Each loader arm hangs in a tower on the front frame. The inner wall of the tower is the frame's own side plate; this piece is the outer wall, 176 mm away from it.

From the arm's pin as datum, the lift cylinder's pin lies 30 mm ahead and 570 mm below. Both pins sit in collars with an 80 mm spigot. Between the walls runs a bent web: its back face is 190 mm behind the datum, from 20 to 700 mm below it, and its floor's underside is 700 mm below. A brace closes the space behind the cylinder.

The cylinder pushes with up to 203 kN, level about a quarter of the way up, and the arm pulls the upper pin the other way. The two walls share this equally. Eighty a year, outdoors.

The two pins pull the plate in opposite directions, 101 kN each and 570 mm apart, so it bends most at the lower pin: 58 kNm. There the plate is 326 mm wide. With 20 mm thickness, less the 80 mm hole, which lies ahead of the middle, the section is about 257 cm³ at the front edge. That gives 225 MPa before the web and brace help, and S355 leaves a factor of about 1.5.

Round the upper hole 70 mm of steel remains above and 72 mm ahead, and 56 mm ahead of the lower one. The spigots bear with 101,000 / (80 × 20) = 63 MPa.

The rear edge stands 10 mm behind the web and the foot 12 mm below its floor, which gives ledges for fillet welds. The top corners are rounded by 100 mm. It is one flat laser-cut part. Its holes are 0.3 mm over the spigots, because the collars are lined up on a mandrel and not by the plate.

CAD program (OpenSCAD, mm):

```openscad
// Tower plate, with y forward and z up.
//
// y and z are the machine's, from the floor under the rear axle; the arm's pin, the brief's datum, lies at y = 2550, z = 2000.
// x is the plate's own, from the middle of its thickness.

$fn = 96;

LOOSE = 0.3;
FRAME_T = 20;
TOWER_Y = 2360;
TOWER_FOOT = 1300;
LIFT_PIVOT = [2550, 2000];
LIFT_BASE = [2580, 1430];
COLLAR_D = 80;

function unit(v) = v / norm(v);

// The arc of radius r that rounds corner p, between its neighbours a and b.
function corner(a, p, b, r) =
    let (
        u = unit(a - p),
        v = unit(b - p),
        c = p + (u + v) * r / cross(v, u),
        start = atan2(u[0], -u[1]),
        turn = 180 - acos(u * v),
        steps = ceil($fn / 4)
    )
    [for (i = [0 : steps]) c + r * [cos(start + turn * i / steps), sin(start + turn * i / steps)]];

// A convex face through counterclockwise [u, v, r] corners; the third number rounds that corner.
module contour(points) {
    n = len(points);
    xy = [for (p = points) [p[0], p[1]]];
    polygon([
        for (i = [0 : n - 1])
            each corner(xy[(i + n - 1) % n], xy[i], xy[(i + 1) % n], points[i][2])
    ]);
}

// A cut plate of thickness t about the YZ plane, with holes of diameter d.
module plate(t, outline, holes, d) {
    rotate([90, 0, 90])
        linear_extrude(height = t, center = true)
            difference() {
                contour(outline);
                for (hole = holes)
                    translate(hole) circle(d = d);
            }
}

y = LIFT_PIVOT[0];
z = LIFT_PIVOT[1];

plate(
    FRAME_T,
    [
        [TOWER_Y - 10, TOWER_FOOT - 12, 20],
        [y + 130, TOWER_FOOT - 12, 60],
        [y + 110, z + 110, 100],
        [TOWER_Y - 10, z + 110, 100]
    ],
    [LIFT_PIVOT, LIFT_BASE],
    COLLAR_D + LOOSE
);
```
